- Joins motor, reducer and nose block of a robot's tool axis, and closes the wrist. One per robot, 300 a year.
- Datum: tool axis; z = 0 at the wrist's face, outward positive; u across the fork, v at right angles.
- Wrist: M4 screws at u = ±26.5, v = ±24, coming through from the nose block; two 4 mm dowels at v = ±27.
- Motor, on the wrist side: face z = 0, pilot Ø30, two M4 on Ø46. Its keyed shaft drives the reducer directly.
- Reducer: Ø55, seat z = 7, six M3 on Ø49, filled with grease that must not leak out through the motor's flange joint.
- Nose block: seat z = 8, centred on this part by a Ø60 bore, 4.5 deep.
- Must pass a 73 mm fork.
- Peak torque 18 N·m; the tool's weight adds about 9 N·m of bending.

Motor and reducer share a shaft without a coupling, so their pilots must be in line. I cut both bores and the outer collar in one clamping, from a laser-cut 12 mm blank of 6061.

Most of the plate is milled down to 8 mm, which leaves a collar 4 mm high. Inside, it centres the reducer in a Ø55 bore; outside, it centres the nose block at just under Ø60. Its wall is 2.5 mm thick. One feature thus lines up two neighbours.

The reducer's six M3 threads run through the 7 mm below its seat. At 18 N·m each screw transmits 18 / (6 × 0.0245) = 122 N. A groove in the back takes a 1.5 mm O-ring under the motor's flange, squeezed by 23%, to keep the grease in. The threads for reducer and motor run right through the plate and come out beyond that ring, so the reducer's seat gets sealant and the screws threadlocker.

At 68 mm wide the plate passes the fork with 2.5 mm each side. Its dowel holes are reamed together to a true position of Ø0.02 mm.

The part in build123d (millimetres):

```python
"""Tool motor plate."""

import math
from typing import NamedTuple
from build123d import *

STOCK = 2  # left on cast faces for machining
DRAFT = 1.2  # degrees
LEAD = 0.5  # lead-in chamfers
PITCH = {3: 0.5, 4: 0.7, 5: 0.8, 6: 1, 8: 1.25, 10: 1.5, 12: 1.5}
CLEAR = {3: 3.4, 4: 4.5, 5: 5.5, 6: 6.6, 8: 9, 10: 11}
CENTRE = [(0, 0)]
FIT = 0.02


def circle_of(pcd, count, start=0.0, about=(0, 0)):
    """Spots evenly spaced on a bolt circle."""
    turns = [math.radians(start + 360 * k / count) for k in range(count)]
    return [(about[0] + pcd / 2 * math.cos(t), about[1] + pcd / 2 * math.sin(t)) for t in turns]


def corners_of(long, wide, about=(0, 0)):
    """The four corners of a rectangle."""
    return [(about[0] + i * long / 2, about[1] + j * wide / 2) for i, j in ((1, 1), (-1, 1), (-1, -1), (1, -1))]


class Motor(NamedTuple):
    """An AC servo motor with a 24 V holding brake and an absolute encoder."""
    frame: float
    length: float
    flange: float
    pilot: float
    pcd: float
    screw: int
    screws: int
    shaft: float
    shaft_length: float
    key: float
    end_screw: int
    brake: float
    cap: float
    cap_length: float
    plug: float
    plug_top: float

    def spots(self, about=(0, 0)):
        return circle_of(self.pcd, self.screws, 45, about)

    @property
    def ring(self):
        """Bore and cord of the O-ring under its flange, where that closes a reducer's grease room."""
        return self.pilot + 4, 1.5


MOTOR_100 = Motor(40, 90, 4, 30, 46, 4, 2, 8, 25, 3, 3, 26, 32, 16, 8, 25.5)
MOTOR_50 = MOTOR_100._replace(length=78, shaft_length=20)
MOTOR_GROOVE = (2.1, 1.15)  # for that O-ring, which it squeezes by 23%: wide, deep


class Reducer(NamedTuple):
    """A housed strain wave reducer with its own crossed roller bearing. z = 0 is the face that its flange seats on."""
    od: float
    flange: float
    pcd: float
    screws: int
    screw: int
    body: float
    depth: float  # of the body behind the seat
    reach: float  # of the output face ahead of the seat
    output: float
    output_pcd: float
    output_screws: int
    output_screw: int
    bore: float = 0
    shaft: float = 0
    hub: float = 0
    hub_pcd: float = 0
    hub_screw: int = 0
    hub_end: float = 0
    dowel: tuple = ()  # two, between the output's screws: diameter, length, depth of their holes

    def spots(self, about=(0, 0)):
        return circle_of(self.pcd, self.screws, 0, about)

    def output_spots(self, about=(0, 0)):
        return circle_of(self.output_pcd, self.output_screws, 180 / self.output_screws * (not self.bore), about)

    def dowel_spots(self, about=(0, 0)):
        return circle_of(self.output_pcd, 2, 0, about)

    def hub_spots(self):
        return circle_of(self.hub_pcd, 6)

    @property
    def middle(self):
        """The hole in the output face: round a hollow shaft, or the way to the motor shaft's end screw."""
        return self.shaft + 0.1 if self.bore else 16 if self.output > 50 else 8

    @property
    def thread(self):
        """Depth of the threads in the output face."""
        return 1.5 * self.output_screw + 1.5


TOOL_GEAR = Reducer(55, 14, 49, 6, 3, 42, 0, 38, 31, 18, 6, 3)
WRIST_FRONT = -35
WRIST_SPOTS, TOOL_PLATE = corners_of(53, 48), (68, 62, 8)
WRIST_DOWEL, WRIST_DOWELS = 4, circle_of(54, 2, 90)
TOOL_SEAT = 42
TOOL_COLLAR = (60, 4)  # on the tool motor plate: the reducer is centred in it, the tool block on it


class Side(NamedTuple):
    """A side from which a tool or a screw comes. A spot is the two other coordinates, in x, y, z order; a level is the coordinate along it."""
    axis: int
    sign: int

    @property
    def way(self):
        return self.at((0, 0), self.sign)

    def at(self, spot, level):
        return Vector(*spot[:self.axis], level, *spot[self.axis:])

    def plane(self, level, spot=(0, 0)):
        return Plane(self.at(spot, level), x_dir=(0, 1, 0) if self.axis == 0 else (1, 0, 0), z_dir=self.way)

    def place(self, level, spot=(0, 0), turn=0):
        return Location(self.plane(level, spot)) * Rot(0, 0, turn)


REAR, FRONT, FAR, NEAR, TOP, BOTTOM = (Side(axis, sign) for axis in range(3) for sign in (1, -1))


def turned(profile, place=Location()):
    """A solid of revolution about z from (radius, z) corners."""
    face = Face(Wire.make_polygon([(r, 0, z) for r, z in profile]))
    return Solid.revolve(face, 360, Axis.Z).moved(place)


def rod(side, spot, d, start, end, end_d=None):
    """A cylinder, or a cone if end_d differs, between two levels."""
    low, high = side.sign * start, side.sign * end
    return turned([(0, low), (d / 2, low), ((end_d or d) / 2, high), (0, high)], side.place(0, spot))


def outline(side, level, spots, radius=0):
    """A polygon with rounded corners, as a wire at that level."""
    wire = Wire.make_polygon([side.at(spot, level) for spot in spots])
    return Face(wire).fillet_2d(radius, wire.vertices()).outer_wire() if radius else wire


def span(a0, a1, b0, b1):
    """The corners of a rectangle from a0 to a1 and b0 to b1."""
    return [(a0, b0), (a1, b0), (a1, b1), (a0, b1)]


def slope(depth, degrees=DRAFT):
    return abs(depth) * math.tan(math.radians(degrees))


def one(shape):
    """The solid that a boolean leaves."""
    return max(ShapeList(shape).solids() if isinstance(shape, list) else shape.solids(), key=lambda solid: solid.volume)


class Bored(NamedTuple):
    """A round flat-bottomed seat from a face down to a floor. cored: the hole that is there already. fit: H7, with a lead-in."""
    note: str
    side: Side
    spots: list
    d: float
    face: float
    floor: float
    cored: float = 0
    fit: bool = False
    over: float = STOCK + 1

    def cutters(self):
        r, deep, lead = self.d / 2, abs(self.face - self.floor), LEAD * self.fit
        mouth = [(r, -lead), (r + lead, 0)] if lead else []
        profile = [(0, -deep), (r, -deep), *mouth, (r + lead, self.over), (0, self.over)]
        return [turned(profile, self.side.place(self.face, spot)) for spot in self.spots]


class LeadIn(NamedTuple):
    """The chamfer at the mouth of a bore that is cut from the other side."""
    note: str
    side: Side
    spots: list
    d: float
    face: float

    def cutters(self):
        return [rod(self.side, spot, self.d - 2, self.face - self.side.sign * (LEAD + 1), self.face, self.d + 2 * LEAD) for spot in self.spots]


class Spigot(NamedTuple):
    """A round spigot left standing from a floor up to its end, cleared out to a larger diameter. fit: with a lead-in."""
    note: str
    side: Side
    spot: tuple
    d: float
    end: float
    floor: float
    outer: float
    fit: bool = False

    def cutters(self):
        r, high, lead = self.d / 2, abs(self.end - self.floor), LEAD * self.fit
        tip = [(r - lead, 0), (r, -lead)] if lead else []
        profile = [(r, -high), (self.outer / 2, -high), (self.outer / 2, 1), (r - lead, 1), *tip]
        return [turned(profile, self.side.place(self.end, self.spot))]


class Grooved(NamedTuple):
    """A ring groove in a face, by its mean diameter. ends: the spots between which it meets metal, if not all round."""
    note: str
    side: Side
    spot: tuple
    d: float
    face: float
    width: float
    depth: float
    ends: tuple = ()

    def cutters(self):
        return [turned(span((self.d - self.width) / 2, (self.d + self.width) / 2, -self.depth, 1), self.side.place(self.face, self.spot))]


class Drilled(NamedTuple):
    """Holes from a face, full size to a depth, ending in the drill's point. reamed: H7, for dowels."""
    note: str
    side: Side
    spots: list
    d: float
    face: float
    depth: float
    reamed: bool = False
    over: float = 1

    def cutters(self):
        r = self.d / 2
        pilot = [(0, -self.depth - 1 - slope(r - 0.1, 20)), (r - 0.1, -self.depth - 1), (r - 0.1, -self.depth)]
        profile = [*(pilot if self.reamed else [(0, -self.depth - slope(r, 20))]), (r, -self.depth), (r, self.over), (0, self.over)]
        return [turned(profile, self.side.place(self.face, spot)) for spot in self.spots]


class Tapped(NamedTuple):
    """Metric coarse threads from a face to a depth, drilled three pitches further."""
    note: str
    side: Side
    spots: list
    m: int
    face: float
    depth: float
    over: float = 1

    @property
    def drilled(self):
        return self.depth + 3 * PITCH[self.m]

    def cutters(self):
        r, core = self.m / 2, (self.m - PITCH[self.m]) / 2
        profile = [(0, -self.drilled - slope(core, 20)), (core, -self.drilled), (core, -self.depth), (r, -self.depth), (r, self.over), (0, self.over)]
        return [turned(profile, self.side.place(self.face, spot)) for spot in self.spots]


def tapped_through(note, side, spots, m, face, thickness):
    """Threads through a wall; the tap goes two pitches past it."""
    return Tapped(note, side, spots, m, face, thickness + 2 * PITCH[m])


def motor_groove(motor, side, face):
    return Grooved("motor O-ring groove", side, (0, 0), sum(motor.ring), face, *MOTOR_GROOVE)


def machined(blank, cuts):
    """What is left of a blank after a list of features: flats and seats in turn, then the holes."""
    seats = [cut for cut in cuts if not isinstance(cut, (Drilled, Tapped))]
    holes = [cutter for cut in cuts if isinstance(cut, (Drilled, Tapped)) for cutter in cut.cutters()]
    for cut in seats:
        blank = one(blank.cut(*cut.cutters()))
    return one(blank.cut(*holes)) if holes else blank


def about(spot, long, wide):
    """The rectangle of that size about a spot."""
    return spot[0] - long / 2, spot[0] + long / 2, spot[1] - wide / 2, spot[1] + wide / 2


def pierced(corners, radius, *holes):
    """A flat outline with round corners and groups of holes, each (spots, diameter)."""
    with BuildSketch() as sketch:
        add(Face(outline(TOP, 0, corners, radius)))
        for spots, d in holes:
            with Locations(*spots):
                Circle(d / 2, mode=Mode.SUBTRACT)
    return sketch.sketch


def motor_seat(motor, spot, top, turn=-90):
    """A motor's pilot bore and its threads, through a plate."""
    spots = circle_of(motor.pcd, motor.screws, 45 + turn, spot)
    return [Bored("motor pilot", TOP, [spot], motor.pilot, top, -1, motor.pilot - 2, True, 1), LeadIn("motor pilot", BOTTOM, [spot], motor.pilot, 0),
            tapped_through("motor", TOP, spots, motor.screw, top, top)]


def tool_plate_blank():
    return pierced(corners_of(*TOOL_PLATE[:2]), 5, (CENTRE, MOTOR_50.pilot - 2))


TOOL_PLATE_SEAT, TOOL_PLATE_T = TOOL_SEAT + WRIST_FRONT, TOOL_PLATE[2] + TOOL_COLLAR[1]
TOOL_PLATE_CUTS = [Spigot("collar", TOP, (0, 0), TOOL_COLLAR[0] - FIT, TOOL_PLATE_T, TOOL_PLATE[2], math.hypot(*TOOL_PLATE[:2]) + 2, True),
                   Bored("reducer pilot", TOP, CENTRE, TOOL_GEAR.od, TOOL_PLATE_T, TOOL_PLATE_SEAT, MOTOR_50.pilot - 2, True, 1),
                   *motor_seat(MOTOR_50, (0, 0), TOOL_PLATE_SEAT), motor_groove(MOTOR_50, BOTTOM, 0),
                   tapped_through("reducer", TOP, TOOL_GEAR.spots(), TOOL_GEAR.screw, TOOL_PLATE_SEAT, TOOL_PLATE_SEAT),
                   Drilled("dowels", BOTTOM, WRIST_DOWELS, WRIST_DOWEL, 0, 4, True),
                   Drilled("screw holes", TOP, WRIST_SPOTS, CLEAR[4], TOOL_PLATE[2], TOOL_PLATE[2] + 0.5)]
sketch = tool_plate_blank()
thickness = TOOL_PLATE_T
cuts = TOOL_PLATE_CUTS

with BuildPart() as part:
    extrude(sketch, amount=thickness)
    if cuts:
        add(machined(part.solid(), cuts), mode=Mode.REPLACE)

result = part.part
```
